A small field robot carries its battery and electronics on a thin floor above its two lower side rails. This part bridges the rails and holds the floor up.

- The rails are 30 mm wide, 230 mm between centres, with level top faces. Each has an 8 mm slot along its centre that takes M5 nuts.
- The floor's underside lies 20 mm above the rails. The floor is 199 mm wide, centred, and ends just inside the rails.
- M5 screws come down through the floor on the part's centreline. Measured from mid-width, they stand at -92.5 and 76.5 mm on two of the parts, and at -59 and 42.5 mm on the third. All three parts should be alike.
- The side panels' inner faces are 128.8 mm from mid-width.
- Worst load: 120 N at mid-span, from the battery over bumps.
- Dry, dusty surroundings.
- Three a year.

The floor screws stand in different places on otherwise equal parts, so a T-slot profile suits: nuts slide to wherever they are needed. A 20 × 20 mm section in 6063-T6 gives the floor height directly.

I saw it to 248 mm. It covers most of both rails and stops 4.8 mm short of each side panel. One 5.5 mm hole at each end, 115 mm from the middle, passes straight down into the rail's slot. A bare M5 head, 8.5 mm wide, would bear on only 1.15 mm of each thin lip beside the 6.2 mm slot and could bend them. So each of these screws needs a 15 mm washer, which reaches past the 11.6 mm hollow under the lips, and is drawn up to only 1.5 kN, about 1.5 N m, with thread-locker. The heads stand clear of the floor's edges.

For strength I count only the lips at top and bottom, about 340 mm³ of section modulus. The load gives 120 N × 230 mm / 4 = 6.9 N m, so the stress is about 20 MPa, far below what the alloy bears. The light section is enough, and saw and drill are the only tools.

The model, in build123d:

```python
"""Cross member. Its length runs along z, with z = 0 at mid-width; +y is up, and y = 0 lies 10 mm above the rails."""

from build123d import *

PROFILE = 30
FRAME_W = 260
WALL_X = FRAME_W / 2
RAIL_X = WALL_X - PROFILE / 2
SLOTS = {30: (8.2, 17.2, 10.3, 6.8), 20: (6.2, 11.6, 6.5, 4.2)}
LIP, WEB, PROFILE_R, CORNER_VOID = 1.5, 0.85, 1.5, 4
MEMBER = 20
MEMBER_L = 248
CLEAR = {2.2: 2.5, 2.9: 3.2, 4: 4.5, 5: 5.5, 6: 6.6}  # clearance holes
Y = Vector(0, 1, 0)
Z = Vector(0, 0, 1)
CUT = Mode.SUBTRACT
BOTH = (-1, 1)


def at(origin, z=Z, x=None):
    """A place from its origin and the ways its z and x point."""
    return Location(Plane(Vector(origin), x_dir=x, z_dir=z))


def corners(size, middle=(0, 0)):
    return [(middle[0] + i * size[0] / 2, middle[1] + j * size[1] / 2) for i in BOTH for j in BOTH]


def bosses(spots, way, d, length, mode=Mode.ADD):
    """Round bosses that start at the spots."""
    with Locations(*[at(spot, way) for spot in spots]):
        Cylinder(d / 2, length, align=(Align.CENTER, Align.CENTER, Align.MIN), mode=mode)


def holes(spots, way, d, depth):
    bosses(spots, way, d, depth, CUT)


def slot_section(size, cells=1):
    """A T-slot section of one or two cells: its outline, its voids and the centres of its core bores."""
    mouth, pocket, depth, _ = SLOTS[size]
    h = size / 2
    half = [(mouth / 2, h), (mouth / 2, h - LIP), (pocket / 2, h - LIP), (pocket / 2, pocket / 2 + WEB), (h - depth - WEB, h - depth)]
    slot = half + [(-u, v) for u, v in reversed(half)]
    centres = [(k - (cells - 1) / 2) * size for k in range(cells)]
    top = [(centres[-1] + h, h)] + [(c + u, v) for c in reversed(centres) for u, v in slot]
    end = [(centres[0] - h, h)] + [(centres[0] - v, u) for u, v in slot]
    outline = top + end + [(-u, -v) for u, v in top + end]
    voids = []
    if size == PROFILE:
        middle = h - 1.2 - CORNER_VOID / 2
        voids = [[(x + i * CORNER_VOID / 2, y + j * CORNER_VOID / 2) for i, j in ((1, 1), (-1, 1), (-1, -1), (1, -1))]
                 for x, y in corners((2 * middle, 2 * middle))]
    if cells == 2:
        waist = h - pocket / 2 - 1.2
        quarter = [(depth, h - depth - WEB), (waist, h - waist - WEB), (waist, h - LIP)]
        upper = quarter + [(-u, v) for u, v in reversed(quarter)]
        voids = [upper + [(-u, -v) for u, v in upper]]
    return outline, voids, [(c, 0) for c in centres]


def slot_sketch(size, cells=1):
    outline, voids, centres = slot_section(size, cells)
    with BuildSketch() as section:
        Polygon(*outline, align=None)
        fillet([v for v in section.vertices() if abs(v.X) + abs(v.Y) > (cells + 1) * size / 2 - 0.1], PROFILE_R)
        for void in voids:
            Polygon(*void, align=None, mode=CUT)
        with Locations(*centres):
            Circle(SLOTS[size][3] / 2, mode=CUT)
    return section.sketch


with BuildPart() as part:
    extrude(slot_sketch(MEMBER), MEMBER_L / 2, both=True)
    holes([(0, MEMBER / 2, s * RAIL_X) for s in BOTH], -Y, CLEAR[5], MEMBER)

result = part.part
```
